- Job: the lower end of a suction pad's stud. It lets the pad rock a few degrees to seat on glass, and carries the pad when the pane hangs flat.
- Datum: underside of the pad's 10 mm aluminium bridge. Its seat is a 90° cone, 36 mm wide at the underside and narrowing upward to a 28 mm hole.
- A 26 mm stud comes down through that hole. Its flat end stops 4.4 mm above the datum and has an M12 thread.
- An M12 countersunk screw, head 26.9 mm, comes up from below.
- Room below the datum: a pocket 50 mm wide and 14 mm deep.
- Pull: up to 3.8 kN, on a large pad with half the vacuum system lost.
- Outdoors; 440 a year.

A sphere in a cone can rock and still centre itself. With a radius of 23 mm it touches the 90° seat at 23 × √2 = 32.5 mm diameter, near the middle of the 28 to 36 mm cone.

The spherical zone runs from 26 to 38 mm diameter, or 34° to 56° off the axis. Contact at 45° therefore stays on it through 10° of rock, far more than the stud's 1 mm of side play allows. The flat top matches the 26 mm stud.

The foot lies 7 mm below the bridge, which leaves 7 mm of the pocket free. A 13 mm hole and a 27.4 mm countersink take the screw's head just below flush.

It is turned from C45 bar, drilled and parted off, then countersunk from the other side. Zinc plating protects it outdoors.

The model, in build123d:

```python
"""Ball washer. Z counts up from the pad's lip; the datum, the underside of the bridge, is PLATE_TOP, at z = 40."""

from math import sqrt
from build123d import *

DOWN = (0, 0, -1)
SLOT = 13  # passes M12
PLATE_Z = 20
PLATE_T = 20
PLATE_TOP = PLATE_Z + PLATE_T
BRIDGE_SEAT = 36
STUD_D = 26
BALL_D, BALL_R, BALL_FOOT, BALL_SINK_D = 38, 23, 33, 27.4  # the washer that is the stud's ball head
BALL_Z = PLATE_TOP + BRIDGE_SEAT / 2 - BALL_R * sqrt(2)
STUD_FOOT = BALL_Z + sqrt(BALL_R**2 - STUD_D**2 / 4)


def on_ball(d):
    return d / 2, BALL_Z + sqrt(BALL_R**2 - d * d / 4)


with BuildPart() as ball:
    with BuildSketch(Plane.XZ):
        with BuildLine():
            Polyline(on_ball(STUD_D), (0, STUD_FOOT), (0, BALL_FOOT), (BALL_D / 2, BALL_FOOT), on_ball(BALL_D))
            RadiusArc(on_ball(BALL_D), on_ball(STUD_D), -BALL_R)
        make_face()
    revolve(axis=Axis.Z)
    with Locations(Plane((0, 0, BALL_FOOT), z_dir=DOWN)):
        CounterSinkHole(SLOT / 2, BALL_SINK_D / 2, counter_sink_angle=90)

result = ball.part
```
